Design a stepper motor's rear cover. It holds a bearing, carries a brake and lets the cable in. Heights run from the stator's end toward the brake; y points to the cable.

- Stator: bore 54.2 mm, cross-shaped, 85 mm over arms 56 mm wide. Air gap 0.1 mm.
- Four M4 tie screws at x ±38.25, y ±23.5, reaching 8.8 mm past the face.
- Bearing 35 x 11 mm from -1.5 mm, sliding, 82 N across; 1.1 mm behind it for a 140 N wave washer.
- Insulated coil ends up to 8.4 mm: an octagon 75.2 mm across flats, one flat toward the cable, bore 56.8 mm.
- Connection board from 8.4 to 10 mm, within that octagon, bore 57 mm, with wire ends to 10.8 mm. Live parts need 1.5 mm of air.
- Brake adapter at 19 mm: bore 22 mm, four M4 on a 34.2 mm circle at 45 degrees, 4 N m. A hub 16.5 mm across starts at 18 mm.
- Cable hood: two M3 at x ±10, height 8.8 mm, on 5.4 mm feet at y 42.2; lined window 13 x 8 mm at height 11.5 mm.
- An M3 earth screw inside. 5,000 a year.

A380 die casting gives the hollow, bearing boss and centring ring in one shot; the lathe then takes 0.8 mm off the joint face and 0.4 mm off the other end faces. The 54.17 mm spigot and the bearing seat are cut from the same side, because they share the duty of keeping the air gap even. The seat's floor lies at 10.6 mm, which leaves the washer its 1.1 mm.

Walls are 3.2 mm and the floor 3. Under the cable hood the wall grows to about 4 mm, so that the two M3 screws find thread. Spot faces there give the hood's feet a flat seat. The tie threads run 10 mm deep for 8.8 mm of screw.

The ring is 27.9 mm in radius at the board, so it passes through the 57 mm bore with 0.6 mm to spare. On the brake side, a 21.95 mm spigot centres the adapter, and an 18 mm opening clears the hub. The earth screw has a 5 mm thick pad on the far side from the window.

CAD program (FreeCAD, mm):

```python
"""Rear bell."""

import math
import FreeCAD as App
import Part
from FreeCAD import Vector

FLANGE = 85.5
FACE_PCD = 34.2
BODY, ARM, ARM_R, CUTBACK_R = 85, 56, 4.5, 5
FRONT_L, REAR_L = 13, 19
TIE_X = 38.25
TIE_Y = 23.5
DRAFT_OUT, DRAFT_IN, DRAFT_CORE = 1.3, 2.4, 3
STOCK, PARTING_STOCK = 0.4, 0.8  # left for the lathe; the gate lies in the thicker one
FLOOR_T, WALL_T, RIB_T, RIB_R, CAST_R = 3, 3.2, 2.4, 0.8, 1
BOSS_R, RING_IN, RING_OUT = 20.2, 25.1, 27.5  # bearing boss and centring ring
SPIGOT_H, SPIGOT_PLAY = 1.5, 0.03  # enters the stator bore
RELIEF_R = 14  # clears the bearing's inner ring
TIE_THREAD = 10
PAD_W, PAD_Y = 28, 38.4  # thicker wall under the outlet
WINDOW_W, WINDOW_L, WINDOW_R, WINDOW_Z = 13, 8, 2.5, 11.5
EARTH_AT, EARTH_PAD_T, EARTH_PAD_R = (21, -35.5), 5, 4.5
TAIL_SPIGOT_D, TAIL_SPIGOT_H, TAIL_OPENING_D, TAIL_THREAD = 22, 1.5, 18, 5.2
STACK_L = 64.5
STACK_END = FRONT_L + STACK_L
ROTOR_D, AIR_GAP = 54, 0.1
BORE_D = ROTOR_D + 2 * AIR_GAP
BEARING_D = 35
BEARING_W = 11
BEARING_SEAT_D = BEARING_D + 0.01
WAVE_ROOM = 1.1
REAR_SEAT_FLOOR = BEARING_W + WAVE_ROOM - SPIGOT_H
OUTLET_Y, OUTLET_Z = 44.6, 77
OUTLET_SCREW_X = 10
OUTLET_SCREW_AT = 9.3
OUTLET_SCREW_Z = OUTLET_Z + OUTLET_SCREW_AT
FOOT_H = 2.4
FOOT_SEAT_D = 5.6
FIT_PLAY = 0.05
UP, DOWN = Vector(0, 0, 1), Vector(0, 0, -1)


def slope(degrees):
    return math.tan(math.radians(degrees))


def polar(radius, degrees):
    return radius * math.cos(math.radians(degrees)), radius * math.sin(math.radians(degrees))


def circle_of(radius, count, first=0):
    return [polar(radius, first + 360 / count * k) for k in range(count)]


def corners(x, y):
    return [(x, y), (-x, y), (-x, -y), (x, -y)]


def at_height(points, z):
    return [Vector(x, y, z) for x, y in points]


TIES = corners(TIE_X, TIE_Y)
FACE_HOLES = circle_of(FACE_PCD / 2, 4, 45)


def rounded(points):
    """A closed wire through pairs of a corner and the radius that rounds it (0 leaves it sharp)."""
    bends = []
    for k, (corner, radius) in enumerate(points):
        before = (points[k - 1][0] - corner).normalize()
        after = (points[(k + 1) % len(points)][0] - corner).normalize()
        if radius:
            half = before.getAngle(after) / 2
            reach = radius / math.tan(half)
            middle = corner + (before + after).normalize() * (radius / math.sin(half) - radius)
            bends.append((corner + before * reach, middle, corner + after * reach))
        else:
            bends.append((corner, None, corner))
    edges = []
    for k, (start, middle, end) in enumerate(bends):
        if middle is not None:
            edges.append(Part.Arc(start, middle, end).toShape())
        edges.append(Part.LineSegment(end, bends[(k + 1) % len(bends)][0]).toShape())
    return Part.Wire(edges)


def revolved(points):
    """A section (radius, z) revolved about z; a third number rounds that corner."""
    section = [(Vector(radius, 0, z), rounding[0] if rounding else 0) for radius, z, *rounding in points]
    return Part.Face(rounded(section)).revolve(Vector(0, 0, 0), UP, 360)


def drafted(outline, z, amount, angle):
    """The outline (x, y, corner radius), counterclockwise at z, drawn out along z with sides that lean in by angle."""
    inset = abs(amount) * slope(angle)
    near = [(Vector(x, y, z), radius) for x, y, radius in outline]
    far = []
    for k, (corner, radius) in enumerate(near):
        u = (corner - near[k - 1][0]).normalize()
        v = (near[(k + 1) % len(near)][0] - corner).normalize()
        turn = u.x * v.y - u.y * v.x  # negative in a hollow corner
        far.append((corner + (v - u) * (inset / turn) + Vector(0, 0, amount),
                    radius - math.copysign(inset, turn) if radius else 0))
    return Part.makeLoft([rounded(near), rounded(far)], True, True)


def cross_outline():
    """The outline of stack and bells."""
    wide, arm = BODY / 2, ARM / 2
    quarter = [(wide, arm, ARM_R), (arm, arm, CUTBACK_R), (arm, wide, ARM_R)]
    return (quarter + [(-y, x, r) for x, y, r in quarter]
            + [(-x, -y, r) for x, y, r in quarter] + [(y, -x, r) for x, y, r in quarter])


def bearing_hub(face, floor, boss_top, way):
    """Bearing boss, centring ring and four ribs, standing on a bell's floor; way points from the floor to the stack."""
    top = face + way * (SPIGOT_H + STOCK)
    lean = slope(DRAFT_CORE if abs(top - floor) < 15 else DRAFT_IN)
    ring, boss, skirt = abs(top - floor) * lean, abs(boss_top - floor) * lean, RING_OUT + 2 * CAST_R
    hub = revolved([(0, floor - way), (skirt, floor - way), (skirt, floor), (RING_OUT + ring - 0.1, floor, CAST_R), (RING_OUT - 0.1, top), (RING_IN, top),
                    (RING_IN - ring, floor, CAST_R), (BOSS_R + boss, floor, CAST_R), (BOSS_R, boss_top), (0, boss_top)])
    middle, length, width = (BOSS_R + RING_IN) / 2, RING_IN - BOSS_R + 3, RIB_T + 1
    height = abs(face - floor) - 1
    inset = height * slope(DRAFT_CORE)
    # The wedge narrows along y, which is then turned to point along way
    rib = Part.makeWedge(-length / 2, 0, -width / 2, -width / 2 + inset, -length / 2 + inset,
                         length / 2, height, width / 2, width / 2 - inset, length / 2 - inset)
    rib.rotate(Vector(0, 0, 0), Vector(1, 0, 0), 90 * way)
    rib.translate(Vector(middle, 0, floor - way))
    ribs = [rib.rotated(Vector(0, 0, 0), UP, 45 + 90 * k) for k in range(4)]
    hub = hub.multiFuse(ribs).removeSplitter()

    # Where the ribs meet boss, ring and floor; their own long top edges stay sharp
    joints = []
    for e in hub.Edges:
        c = e.CenterOfMass
        at_rib = abs(abs(c.x) - abs(c.y)) < width and math.hypot(c.x, c.y) > BOSS_R - 1
        on_floor = abs(c.z - floor) < 0.01
        if at_rib and way * (c.z - floor) > -0.01 and (on_floor or not isinstance(e.Curve, Part.Line)):
            joints.append(e)
    return hub.makeFillet(RIB_R, joints)


def bearing_core(mouth, seat_floor, relief, way):
    """The cored bearing seat, with stock, and the relief behind the inner ring."""
    lean, wide = slope(DRAFT_CORE), BEARING_D / 2 - 0.25
    shoulder = seat_floor + way * STOCK
    return revolved([(0, mouth), (wide, mouth), (wide - abs(mouth - shoulder) * lean, shoulder, 0.6), (RELIEF_R, shoulder), (RELIEF_R - 0.8, relief, CAST_R), (0, relief)])


def turned_face(face, boss_top, seat_floor, way):
    """What the lathe takes from a bell's open side: joint face, spigot and bearing seat, each with its lead-in."""
    spigot, seat, top, far = BORE_D / 2 - SPIGOT_PLAY / 2, BEARING_SEAT_D / 2, face + way * SPIGOT_H, face + way * 5
    return revolved([(0, far), (0, seat_floor), (seat, seat_floor), (seat, boss_top - way * 0.5), (seat + 0.5, boss_top), (BOSS_R + 1, boss_top),
                     (BOSS_R + 1, top + way * 0.1), (RING_IN - 1, top + way * 0.1), (RING_IN - 1, top), (spigot - 0.4, top), (spigot, top - way * 0.4), (spigot, face), (FLANGE, face), (FLANGE, far)])


def rear_bell_room():
    """The mouth of the rear bell's hollow: it follows the outline, and passes inside the tie threads.."""
    wide, arm = BODY / 2 - WALL_T, ARM / 2 - WALL_T
    slant = ARM + 2 * CUTBACK_R - (CUTBACK_R + WALL_T) * math.sqrt(2)  # x + y along the slanted walls
    quarter = [(wide, slant - wide, 2.2), (arm, slant - arm, CUTBACK_R + WALL_T), (arm, wide, 2.2)]
    side = [(x, -y, r) for x, y, r in quarter[::-1]] + quarter + [(PAD_W / 2 + 2, wide, 2.2), (PAD_W / 2, PAD_Y, 2.2)]
    return side + [(-x, y, r) for x, y, r in side[::-1]]


def rear_bell_casting():
    """z = 0 is the face that lies on the stack."""
    parting, back, floor = -PARTING_STOCK, REAR_L + STOCK, REAR_L - FLOOR_T
    relief, spigot_top = floor, back + TAIL_SPIGOT_H
    bell = drafted(cross_outline(), parting, back - parting, DRAFT_OUT - 0.2)
    bell = bell.fuse(revolved([(0, back), (TAIL_SPIGOT_D / 2 + STOCK + 0.1, back), (TAIL_SPIGOT_D / 2 + STOCK, spigot_top), (0, spigot_top)]))
    bell = bell.cut(drafted(rear_bell_room(), parting, floor - parting, DRAFT_IN)).removeSplitter()
    bell = bell.makeFillet(CAST_R, [e for e in bell.Edges if abs(e.CenterOfMass.z - floor) < 0.01])
    bell = bell.fuse(Part.makeCone(EARTH_PAD_R + 0.3, EARTH_PAD_R, EARTH_PAD_T - FLOOR_T, Vector(*EARTH_AT, floor), DOWN)).removeSplitter()
    bell = bell.fuse(bearing_hub(0, floor, -SPIGOT_H - STOCK, -1)).removeSplitter()
    bell = bell.cut(bearing_core(-SPIGOT_H - STOCK, REAR_SEAT_FLOOR, relief, -1))
    bell = bell.cut(Part.makeCone(TAIL_OPENING_D / 2 + 0.35, TAIL_OPENING_D / 2, spigot_top - relief, Vector(0, 0, relief)))
    for point in at_height(TIES, parting):
        bell = bell.cut(Part.makeCone(1.55, 1.1, 9, point))  # cored leads of the tie threads
    return bell


spigot, top = TAIL_SPIGOT_D / 2 - FIT_PLAY / 2, REAR_L + TAIL_SPIGOT_H
outlet_screws = [(side * OUTLET_SCREW_X, OUTLET_SCREW_Z - STACK_END) for side in (-1, 1)]
bell = rear_bell_casting()
bell = bell.cut(turned_face(0, -SPIGOT_H, REAR_SEAT_FLOOR, -1))

# Rear face with the adapter's spigot and four M4
bell = bell.cut(revolved([(0, top), (spigot - 0.3, top), (spigot, top - 0.3), (spigot, REAR_L), (FLANGE, REAR_L), (FLANGE, top + 5), (0, top + 5)]))
for point in at_height(FACE_HOLES, REAR_L):
    bell = bell.cut(Part.makeCylinder(4 / 2, TAIL_THREAD, point, DOWN))
    bell = bell.cut(Part.makeCylinder(3.3 / 2, TAIL_THREAD + 1.2, point, DOWN))
for point in at_height(TIES, 0):
    bell = bell.cut(Part.makeCylinder(4 / 2, TIE_THREAD, point))
    bell = bell.cut(Part.makeCylinder(3.3 / 2, TIE_THREAD + 2, point))
bell = bell.cut(Part.makeCylinder(3 / 2, EARTH_PAD_T, Vector(*EARTH_AT, REAR_L), DOWN))

# Window for the cable's cores, and the outlet's two M3
depth = BODY / 2 - PAD_Y + 1
window = rounded([(Vector(x, BODY / 2, WINDOW_Z + z), WINDOW_R) for x, z in corners(WINDOW_W / 2, WINDOW_L / 2)])
bell = bell.cut(Part.Face(window).extrude(Vector(0, -depth, 0)))
for x, z in outlet_screws:
    bell = bell.cut(Part.makeCylinder(3 / 2, depth, Vector(x, BODY / 2, z), Vector(0, -1, 0)))

# Spot faces for the outlet's feet
for x, z in outlet_screws:
    bell = bell.cut(Part.makeCylinder(FOOT_SEAT_D / 2, FOOT_H, Vector(x, OUTLET_Y - FOOT_H, z), Vector(0, 1, 0)))

result = bell.removeSplitter()
Part.show(result)
```
